- Holds the two M12 sockets, moulded onto the motor and encoder leads, where these leave a linear stage.
- Datum: mid-length of the stage's base, its side (y 0), the bed (z 0).
- It stands against a sheet tray whose back is at y 1.5 and whose floor is at z 1.5. M3 slot nuts lie behind the tray anywhere at z 14.5; an M4 earth thread is at x 88, z 7.5.
- Sockets: M12 thread, 14 mm nut, 32 mm of body behind the panel. The leads come from the plus side.
- Both cable screens reach earth through the sockets' shells and this part.
- Two 3 mm leads run along the tray at y 25 and 30, z 4, and must get past.
- Room: x −110 to 110, y up to 52, z up to 25, where the carriage passes.
- 400 a year.

This is an electrical part as much as a mechanical one. Anodised aluminium would insulate the shells, and plain steel would rust at the joints. Bare 304, 2 mm thick, conducts and stays clean, so it is laser-cut, bent once and tumbled.

The leg lies along the tray from x 20 to 96. Two M3 screws at x 34 and 72 hold it, and the M4 earth screw at x 88 clamps it and the tray to the base.

The upright faces the minus end, so the socket bodies point toward their leads. Its 12.2 mm holes are at y 16.5 and 38.5, z 13. The 22 mm between them leaves 8 mm between the nuts' flats. A notch 10 mm wide, up to z 6.5, lets the two thin leads through below and between the sockets.

The bracket spans z 3 to 23, clear of the tray's floor and of the carriage.

The part in FreeCAD (millimetres):

```python
"""Socket bracket. Bare stainless steel, which takes the leads' screens from the sockets' shells to the bonding screw.

Here y counts from the stage's centre line, so the base's side, the brief's y 0, is at y 57.5; x and z are the brief's.
"""

import math

import FreeCAD as App
import Part
from FreeCAD import Vector

CLEAR = {2.5: 2.7, 3: 3.4, 4: 4.3, 5: 5.5}
WIDTH = 115
SIDE = WIDTH / 2
SLOT_LOW = 14.5
SHEET_T = 1.5
BRACKET_T = 2
BRACKET_R = 2
BULKHEAD_X, BULKHEAD_EDGE, BULKHEAD_LEG_END, BULKHEAD_BOTTOM, BULKHEAD_TOP = 20, 106, 96, 3, 23
BULKHEAD_SCREW_XS, BULKHEAD_YS, BULKHEAD_Z, BULKHEAD_HOLE = (34, 72), (96, 74), 13, 12.2
PASS_Y = 85
PASS_W = 10
PASS_Z = 6.5
BOND_X = 88
BOND_Z = 7.5
BOX_Y = SIDE + SHEET_T


def drill(part, d, places, depth):
    """Cuts plain holes into the part, from the places towards -y."""
    return part.cut([Part.makeCylinder(d / 2, depth, place, Vector(0, -1, 0)) for place in places])


def bent_section(x, y, x_end, y_end, z, t, r):
    """Sheet of thickness t along two legs from the outer corner (x, y), bent to the inside radius r."""
    outer = r + t
    cx, cy = x + outer, y + outer
    diagonal = math.sqrt(0.5)
    p1 = Vector(x_end, y, z)
    p2 = Vector(cx, y, z)
    p3 = Vector(x, cy, z)
    p4 = Vector(x, y_end, z)
    p5 = Vector(x + t, y_end, z)
    p6 = Vector(x + t, cy, z)
    p7 = Vector(cx, y + t, z)
    p8 = Vector(x_end, y + t, z)
    outer_mid = Vector(cx - outer * diagonal, cy - outer * diagonal, z)
    inner_mid = Vector(cx - r * diagonal, cy - r * diagonal, z)
    outline = [
        Part.LineSegment(p1, p2),
        Part.Arc(p2, outer_mid, p3),
        Part.LineSegment(p3, p4),
        Part.LineSegment(p4, p5),
        Part.LineSegment(p5, p6),
        Part.Arc(p6, inner_mid, p7),
        Part.LineSegment(p7, p8),
        Part.LineSegment(p8, p1),
    ]
    return Part.Face(Part.Wire([curve.toShape() for curve in outline]))


section = bent_section(BULKHEAD_X, BOX_Y, BULKHEAD_LEG_END, BULKHEAD_EDGE, BULKHEAD_BOTTOM, BRACKET_T, BRACKET_R)
bracket = section.extrude(Vector(0, 0, BULKHEAD_TOP - BULKHEAD_BOTTOM))

sockets = [
    Part.makeCylinder(BULKHEAD_HOLE / 2, BRACKET_T, Vector(BULKHEAD_X, y, BULKHEAD_Z), Vector(1, 0, 0))
    for y in BULKHEAD_YS
]
cable_pass = Part.makeBox(BRACKET_T, PASS_W, 2 * PASS_Z, Vector(BULKHEAD_X, PASS_Y - PASS_W / 2, -PASS_Z))
cable_pass = cable_pass.makeFillet(BRACKET_R, [e for e in cable_pass.Edges if e.BoundBox.XLength > BRACKET_T / 2])
bracket = bracket.cut(sockets + [cable_pass])

bracket = drill(bracket, CLEAR[3], [Vector(x, BOX_Y + BRACKET_T, SLOT_LOW) for x in BULKHEAD_SCREW_XS], BRACKET_T)
bracket = drill(bracket, CLEAR[4], [Vector(BOND_X, BOX_Y + BRACKET_T, BOND_Z)], BRACKET_T)

result = bracket
Part.show(result)
```
